- First gear on a small DC motor. It drives a crown gear at right angles, 3 to 1, in a toy-sized gearbox.
- Datum: the motor's front face, z out along the shaft.
- Motor shaft: 2 mm, knurled, ending at z = 9.5. A boss around it reaches z = 1.6.
- Crown gear: acetal, 24 teeth, module 0.5, 20°. Its axis crosses at z = 14.55 and its teeth lie from z = 8.05 to 8.85. Their roots are 2.8 mm from the motor's axis.
- On the opposite side another gear's face passes 3.25 mm from the motor's axis.
- 9,600 rpm; about 2.5 mN m at stall.
- Grease, room temperature.
- Quantity: 60,000 a year.

Three to one against 24 teeth means 8 teeth, in module 0.5. So small a gear is easily moulded, and PA6 is tough and runs well against acetal.

The bore is the difficulty. With unshifted teeth the root circle would leave only 0.32 mm around a 1.96 mm bore. A profile shift of 0.35 modules moves the root out to 1.475 mm and leaves 0.5 mm. The addendum is cut to 0.95 modules, so the tip radius is 2.65 mm. That clears the crown's roots by 0.15 mm and the gear opposite by 0.6 mm.

The crown's teeth use only 0.8 mm of the length. I make the pinion 5 mm long, from z = 4.4 to 9.4, to give the 0.04 mm press fit enough grip on the knurl. A 0.15 mm chamfer starts it on the shaft.

CAD program (build123d, mm):

```python
"""Motor pinion."""

import math
from build123d import *

ON_FLOOR = (Align.CENTER, Align.CENTER, Align.MIN)
MODULE, PRESSURE_ANGLE, BACKLASH = 0.5, 20, 0.08
ADDENDUM, SMALL_ADDENDUM, DEDENDUM = 1.15, 0.95, 1.4
MOTOR_PINION = (8, 0.35, 4.4, 9.4)
PRESS_BORE = 1.96
MOTOR_SHAFT_OUT = 9.5


def polar(radius, degrees):
    return radius * math.cos(math.radians(degrees)), radius * math.sin(math.radians(degrees))


def half_tooth(teeth, shift, radius):
    """Half of the angle that an involute tooth fills at that radius, in degrees."""
    alpha = math.radians(PRESSURE_ANGLE)
    here = math.acos(min(MODULE * teeth / 2 * math.cos(alpha) / radius, 1))
    thickness = MODULE * (math.pi / 2 + 2 * shift * math.tan(alpha)) - BACKLASH / 2
    return math.degrees(thickness / (MODULE * teeth) + math.tan(alpha) - alpha - math.tan(here) + here)


def tip_radius(gear):
    return MODULE * (gear[0] / 2 + gear[1] + (ADDENDUM if gear[0] > 12 else SMALL_ADDENDUM))


def toothed(gear):
    """A spur gear's section at its lower z, with a tooth on +x."""
    teeth, shift, low, _ = gear
    root, tip, pitch = MODULE * (teeth / 2 + shift - DEDENDUM), tip_radius(gear), 360 / teeth
    blend = root + 0.25 * MODULE
    foot = max(blend, MODULE * teeth / 2 * math.cos(math.radians(PRESSURE_ANGLE)))
    radii, low_half, land = (foot, 0.55 * foot + 0.45 * tip, tip), half_tooth(teeth, shift, foot), half_tooth(teeth, shift, tip)
    with BuildSketch(Plane.XY.offset(low)) as section:
        with BuildLine():
            for middle in (k * pitch for k in range(teeth)):
                for way in (1, -1):
                    flank = [polar(r, middle + way * half_tooth(teeth, shift, r)) for r in radii]
                    ThreePointArc(*flank)
                    if foot > blend:
                        Line(polar(blend, middle + way * low_half), flank[0])
                CenterArc((0, 0), tip, middle - land, 2 * land)
                ThreePointArc(polar(blend, middle + low_half), polar(root, middle + pitch / 2), polar(blend, middle + pitch - low_half))
        make_face()
    return section.sketch


def face_width(gear):
    return gear[3] - gear[2]


def lead_in(diameter, z, size=0.25):
    """The chamfer at the mouth of a bore that runs up from z."""
    with BuildPart() as cone:
        with Locations((0, 0, z)):
            Cone(diameter / 2 + size, diameter / 2, size, align=ON_FLOOR)
    return cone.part


section, mouth = toothed(MOTOR_PINION), lead_in(PRESS_BORE, MOTOR_PINION[2], 0.15)
with BuildPart() as pinion:
    extrude(section, face_width(MOTOR_PINION))
    Hole(PRESS_BORE / 2, 2 * MOTOR_SHAFT_OUT)
    add(mouth, mode=Mode.SUBTRACT)

result = pinion.part
```
